- Under a floor robot's water tank: holds the mop pad, spreads water along its front edge, and latches the tank.
- Datum: robot centre, floor z = 0, tail +x.
- Pad: top at z 4, x 18 to 125, y ±91.5, narrowing to ±64 at the front beside the wheels; its outer 3 mm is sewn binding. Four hook tapes, 0.6 thick, hold it.
- Tank: over the pad it lies only behind x 60 and outside about y ±62, with 0.4 of play to each side; underside z 10. Screw bosses for 2.2 mm screws at (74, ±83) and (101, ±70.5). Water drips at (86, ±77) from valves that hang to z 7.6.
- Chassis: underside z 10 ahead of x 60, and behind it between the tank's two sides, to about y ±62. Ledges on which the tank slides, also with their underside at z 10, reach out to y ±67 as far as x 92. Pockets about 1.2 deep at x 49, y ±71.5 for the latch. The tank slides out rearward by a pull below 50 N, with no button.
- Always wet.
- 100,000 a year.

One flat ABS moulding can be plate, water channel and latch together. It is 2.2 mm thick and follows the pad, 3 mm inside its edge. A rim and ribs 2 mm high keep it flat.

From under each valve a gutter 2.4 wide forks twice, so the ways to its four outlets are equally long. The eight outlets lie at x 28, 17 mm apart. Each is a 1.2 mm hole in a nipple that touches the pad, which draws the water out.

Each latch is a tongue of the plate, cut free on three sides, with a catch that stands 1 mm into its pocket. From root to catch it is 18.5 mm long, so bending by 1 mm strains it by 1.5 × 2.2 × 1 / 18.5², or 1%. That takes about 10 N, pressed straight down. With a 45° flank and friction of 0.3, the pull on a catch is 1.86 times the force that presses it down. This pull acts 4.3 mm above the tongue's middle and helps to bend it, by 1.5 × 4.3 × 1.86 / 18.5, or 0.65 of what the downward force does. So 10 / 1.65, or 6 N, is enough, and the two let go at roughly 22 N, still to be tested; a flank of 30° eases them in. The tongues' tips are thinned below to clear the pad.

The catches' inner sides lie at y ±68, 1 mm outside the chassis's ledges. At y ±67 they would have no gap to these, and the tank's play of 0.4 mm could bring them under. Now the play leaves 0.6 mm, and the catches are 8 mm wide.

The part in CadQuery (millimetres):

```python
"""Mop plate."""

import math
import cadquery as cq

WALL = 2.2
DRAFT = 0.6
LEFT, RIGHT = SIDES = (-1, 1)
CLEAR = 2.5
SPOT = 4.6
BELLY_Z = 10
DRIP, MOP_SCREWS = (86, 77), [(74, 83), (101, 70.5)]
OUTLET_X, OUTLET_PITCH, OUTLET_D, GUTTER_W, GUTTER_H = 28, 17, 1.2, 2.4, 2.8
PAD = [(18, 64), (25, 74), (38, 80), (52, 91.5), (87, 91.5)]
PAD_END, PAD_T, BINDING = 125, 4, 3
MOP_Z, MOP_RIBS = 4.6, (40, 60, 80)
CATCH_X = 49
CATCH_Y = 71.5
CATCH_ROOT = 67.5
CATCH_W = 11
CATCH_H = 1


def slope(degrees):
    return math.tan(math.radians(degrees))


def mirrored(places):
    return [(x, side * y) for side in SIDES for x, y in places]


def bar(x0, x1, y0, y1, start, height, angle=0.0):
    middle = ((x0 + x1) / 2, (y0 + y1) / 2, start)
    return cq.Workplane("XY", origin=middle).rect(x1 - x0, y1 - y0).extrude(height, taper=angle)


def posts(d, places, start, end, angle=0.0):
    return cq.Workplane("XY", origin=(0, 0, start)).pushPoints(places).circle(d / 2).extrude(end - start, taper=angle)


def pad_plan(inset):
    x, y = PAD[-1]
    front = PAD[::-1] + [(px, -py) for px, py in PAD]
    arc = cq.Edge.makeThreePointArc(cq.Vector(x, -y, 0), cq.Vector(PAD_END, 0, 0), cq.Vector(x, y, 0))
    lines = cq.Wire.makePolygon([cq.Vector(px, py, 0) for px, py in front])
    outline = cq.Wire.assembleEdges([arc, *lines.Edges()])
    return outline.fillet2D(8, outline.Vertices()).offset2D(-inset)[0]


def pad_body(inset, start, height, angle=0.0):
    return cq.Workplane("XY").add(pad_plan(inset)).toPending().extrude(height, taper=angle).translate((0, 0, start))


def side_prism(points, y0, y1):
    """A profile in x and z, extruded from y0 to y1 and mirrored to the other side."""
    return cq.Workplane("XZ", origin=(0, y1, 0)).polyline(points).close().extrude(y1 - y0).mirror("XZ", union=True)


def detent():
    """A catch of the tank from the side: 30 degrees lead it in, and 45 hold it but let go to a pull."""
    foot, top, front, rear = MOP_Z + WALL - 0.5, BELLY_Z + CATCH_H, CATCH_X - 2, CATCH_X + 1.5
    return [
        (front - 0.1, foot),
        (rear + 0.4, foot),
        (rear + 0.3, BELLY_Z - 0.3),
        (rear - CATCH_H, top),
        (front + (CATCH_H + 0.3) / slope(30), top),
        (front, BELLY_Z - 0.3),
    ]


def drip_outlets():
    return mirrored([(OUTLET_X, (k + 0.5) * OUTLET_PITCH) for k in range(4)])


def gutters(wall=0.0):
    """From under each valve a gutter forks twice, so that the ways to its four outlets along the pad's front are equally long."""
    half, pitch, fork_x = GUTTER_W / 2 + wall, OUTLET_PITCH, OUTLET_X + 8
    runs = [(DRIP[0], DRIP[0], 2 * pitch, DRIP[1]), (fork_x, DRIP[0], 2 * pitch, 2 * pitch), (fork_x, fork_x, pitch, 3 * pitch)]
    for y in (pitch, 3 * pitch):
        runs += [(OUTLET_X, fork_x, y, y), (OUTLET_X, OUTLET_X, y - pitch / 2, y + pitch / 2)]
    top = MOP_Z + WALL
    body = posts(7.5 + 2 * wall, [DRIP], top, top + GUTTER_H)
    for x0, x1, y0, y1 in runs:
        body = body.union(bar(x0 - half, x1 + half, y0 - half, y1 + half, top, GUTTER_H))
    return body.mirror("XZ", union=True)


def make_mop_plate():
    top, half, screws = MOP_Z + WALL, CATCH_W / 2, mirrored(MOP_SCREWS)
    tongue = bar(CATCH_X - 4, CATCH_ROOT, CATCH_Y - half - 1.5, CATCH_Y + half + 1.5, MOP_Z, WALL).cut(
        bar(CATCH_X - 2.5, CATCH_ROOT, CATCH_Y - half, CATCH_Y + half, MOP_Z, WALL)
    )
    rim = pad_body(BINDING, top, 2, DRAFT).cut(pad_body(BINDING + 1.3, top, 2, -DRAFT))

    plate = pad_body(BINDING, MOP_Z, WALL).union(rim)
    plate = plate.union(bar(PAD[0][0] + BINDING + 0.5, 110, 48, 49.3, top, 2, DRAFT).mirror("XZ", union=True))
    for x in MOP_RIBS:
        plate = plate.union(bar(x, x + 1.3, -48.5, 48.5, top, 2, DRAFT))

    plate = (
        plate.union(posts(SPOT + 3, screws, top, BELLY_Z, DRAFT))
        .cut(posts(SPOT + 0.2, screws, MOP_Z, BELLY_Z - 1.6, DRAFT))
        .cut(posts(CLEAR, screws, MOP_Z, BELLY_Z))
        .union(gutters(1.2))
        .cut(gutters())
    )

    # they touch the pad, which draws the water out
    tip_d = OUTLET_D + 2.4 - 2 * (MOP_Z - PAD_T) * slope(10)
    plate = plate.union(posts(tip_d, drip_outlets(), PAD_T, MOP_Z, -10))
    plate = plate.cut(posts(OUTLET_D, drip_outlets(), PAD_T, top))

    plate = plate.cut(tongue.mirror("XZ", union=True))
    # the catches that keep the tank in, 1 mm clear of the chassis's ledges
    plate = plate.union(side_prism(detent(), CATCH_Y - half + 2, CATCH_Y + half - 1))
    # their tips clear the pad
    relief = [(CATCH_X - 3, MOP_Z), (CATCH_X + 9, MOP_Z), (CATCH_X - 3, MOP_Z + 0.8)]
    return plate.cut(side_prism(relief, CATCH_Y - half - 1, CATCH_Y + half + 1))


result = make_mop_plate()
```
